- Holds the stator and front bearing of a small servo motor inside a gripper, and centres them on the reducer.
- Datum: the reducer's motor face, on its axis; the motor lies behind it.
- Reducer: recess 22 mm across and 2 mm deep; M3 threads at the corners of a 31 mm square, for long screws from behind.
- Stator: 38 mm across, 8 mm long; its windings add 2.7 mm at each end, between 23 and 35 mm across.
- Rotor: 20.2 mm magnets in a 21 mm stator bore, 4,500 rpm. The 5 mm shaft's tip is 15.4 mm ahead of the magnets, which pull hard sideways as the rotor is pushed in.
- Front bearing: 5 × 13 × 4 mm, fixed endwise.
- Rear bracket: 38 mm pilot, 1 mm long; two M2.5 posts at (0, ±21.9).
- Leads leave at +X. Heat about 8 W.
- Room 55 mm wide; short is good. 500 a year.

Stator and bearing must share one axis, with only 0.4 mm of air round the magnets. So the seats are cut in one chucking, from 6061-T6 bar, which also carries the heat away from the bonded stator.

To save length, the bearing sits partly in the 22 mm pilot and partly in a boss that reaches 0.8 mm in between the windings. The case is then 17.5 mm long, plus 1.8 mm of pilot.

Fitting the rotor is the awkward moment. A 5.3 mm hole in the front web takes the shaft's tip 1.2 mm before the magnets reach the stator. With 0.15 mm of play to a side there, and the shaft's rear end held in line, the magnets stay off the stator as they go in.

The outside is 50 mm. The screw holes on the 31 mm square leave 1.2 mm to the stator's bore and 1.4 mm to the outside. A slot in the rear rim lets the leads out.

CAD program (FreeCAD, mm):

```python
"""Motor case. Its origin is on the axis at the rear rim; +Z points to the reducer, whose motor face is at Z = 17.5."""

import math
import FreeCAD as App
import Part
from FreeCAD import Vector

PITCH = {2: 0.4, 2.5: 0.45, 3: 0.5, 4: 0.7, 5: 0.8, 12: 1.5}
CLEAR = {2: 2.2, 2.5: 2.9, 3: 3.4, 4: 4.5, 6: 6.6}
DRILL_POINT = 140
TAP_LEAD, RUN_OUT = 2.5, 1.6  # pitches: the tap's tip beyond the full thread, and drilled hole under that tip
LEAD = 0.3  # lead-in chamfers
SLIP, BOND = 0.04, 0.05  # play on diameter: slip fits, bonded seats
SMALL_BEARING = (5, 13, 4)
NEMA_HOLES = 31
NEMA_PILOT_D = 22
DIAGONALS = (45, 135, 225, 315)
CASE_D, CASE_L, CASE_ROOM, CASE_PILOT_H = 50, 17.5, 15.5, 1.8
BOSS_D = 17
FRONT_BOSS_H = 1.3
LIP_D = 11
GUIDE_D = 5.3  # takes the shaft's tip before the magnets reach the stator, and keeps them off it
TIE_PCD = NEMA_HOLES * math.sqrt(2)
FRONT_SEAT_D = SMALL_BEARING[1] + SLIP / 2  # the fixed bearing, held by retaining compound
FRONT_SEAT_FROM = CASE_ROOM - FRONT_BOSS_H
LEAD_SLOT_W, LEAD_SLOT_H = 6, 4
STATOR_D = 38
STACK_TOP = 12.3
WINDING_ROOM_D = 36.5
END_FLOAT = 0.3
POST_THREAD = 6
POSTS = [(0, -TIE_PCD / 2), (0, TIE_PCD / 2)]


def on_circle(pcd, angles):
    return [(pcd / 2 * math.cos(math.radians(a)), pcd / 2 * math.sin(math.radians(a))) for a in angles]


def turned(points):
    """A solid turned about Z from its half section, given as (radius, z) points."""
    corners = [Vector(r, 0, z) for r, z in points]
    face = Part.Face(Part.makePolygon(corners + corners[:1]))
    return face.revolve(Vector(0, 0, 0), Vector(0, 0, 1), 360)


def point_length(d):
    return d / 2 / math.tan(math.radians(DRILL_POINT / 2))


def tapped(m, depth):
    """The cutter, from Z = 0 up, for a blind thread that is full to this depth, with the tap's lead and the drill's run-out."""
    drill_d = m - PITCH[m]
    drill_depth = depth + (TAP_LEAD + RUN_OUT) * PITCH[m]
    tap_depth = depth + TAP_LEAD * PITCH[m]
    return turned([
        (0, 0),
        (m / 2, 0),
        (m / 2, tap_depth),
        (drill_d / 2, tap_depth),
        (drill_d / 2, drill_depth),
        (0, drill_depth + point_length(drill_d)),
    ])


TIE_SCREWS = on_circle(TIE_PCD, DIAGONALS)

seat_end = FRONT_SEAT_FROM + SMALL_BEARING[2]
lip_end = seat_end + END_FLOAT
case_top = CASE_L + CASE_PILOT_H
pilot_r = (NEMA_PILOT_D - SLIP) / 2
stator_r = (STATOR_D + BOND) / 2

case = turned([
    # outside, from the rear rim to the pilot
    (stator_r + LEAD, 0),
    (CASE_D / 2 - LEAD, 0),
    (CASE_D / 2, LEAD),
    (CASE_D / 2, CASE_L - LEAD),
    (CASE_D / 2 - LEAD, CASE_L),
    (pilot_r, CASE_L),
    (pilot_r, case_top - LEAD),
    (pilot_r - LEAD, case_top),
    # guide, lip and front bearing seat
    (GUIDE_D / 2, case_top),
    (GUIDE_D / 2, lip_end + LEAD),
    (GUIDE_D / 2 + LEAD, lip_end),
    (LIP_D / 2, lip_end),
    (LIP_D / 2, seat_end),
    (FRONT_SEAT_D / 2, seat_end),
    (FRONT_SEAT_D / 2, FRONT_SEAT_FROM + LEAD),
    (FRONT_SEAT_D / 2 + LEAD, FRONT_SEAT_FROM),
    # boss, winding room and stator bore
    (BOSS_D / 2, FRONT_SEAT_FROM),
    (BOSS_D / 2, CASE_ROOM),
    (WINDING_ROOM_D / 2, CASE_ROOM),
    (WINDING_ROOM_D / 2, STACK_TOP),
    (stator_r, STACK_TOP),
    (stator_r, LEAD),
])

cutters = [Part.makeCylinder(CLEAR[3] / 2, CASE_L + 2, Vector(x, y, -1)) for x, y in TIE_SCREWS]
cutters += [tapped(2.5, POST_THREAD).translated(Vector(x, y, 0)) for x, y in POSTS]
cutters.append(Part.makeBox(CASE_D, LEAD_SLOT_W, LEAD_SLOT_H, Vector(0, -LEAD_SLOT_W / 2, 0)))

result = case.cut(cutters).removeSplitter()
Part.show(result)
```
